Each side wall of a clean bench has a glass pane that is put in from inside. Something on the outside must stop it and give its seal a face to press on.

Requirements, from the centre of the opening, in mm:

- Opening in the 1.2 thick wall sheet: 402 wide × 535 high. The wall is flat for at least 50 round it.
- Pane: 398 × 531 × 5, with its outer face 2 inside the wall's outer face.
- Seal: foam tape 6 wide, 3 thick when free, along the pane's edge, squeezed between pane and this part.
- The pane is pushed outwards by hand when it is wiped.
- As much clear view as the seal allows.
- Outside surface, touched and wiped; no sharp corners.
- 800 a year.

The wall opening is larger than the pane, so the stop has to be a separate ring laid over the wall from outside. I cut it flat by laser from 2 mm DC01 plate. The plate is thicker than the wall, so the narrow lip stays straight under the foam and the ring stiffens the edge of the cut-out.

- The ring's own opening is 386 × 519 mm. That leaves a lip of 8 mm inside the wall opening, which overlaps the pane by 6 mm, exactly the width of the tape.
- The plate lies on the wall's outer face, 2 mm from the glass, so the 3 mm foam is squeezed by a third.
- Outside it measures 472 × 605 mm. The 35 mm overlap on the wall gives room for welds away from the seal.
- The outer corners are rounded at 2 mm.

It needs no folds or holes, and is painted with the wall.

The model, in OpenSCAD:

```openscad
// Window frame.

$fn = 96;

plate = 2;
reveal_w = 402;
reveal_h = 535;
ledge_h = 35;
rebate = 8;
width = reveal_w + 2 * ledge_h;
height = reveal_h + 2 * ledge_h;
r = 2;
window = [reveal_w - 2 * rebate, reveal_h - 2 * rebate];

linear_extrude(plate)
    difference() {
        offset(r)
            square([width - 2 * r, height - 2 * r], center = true);
        square(window, center = true);
    }
```
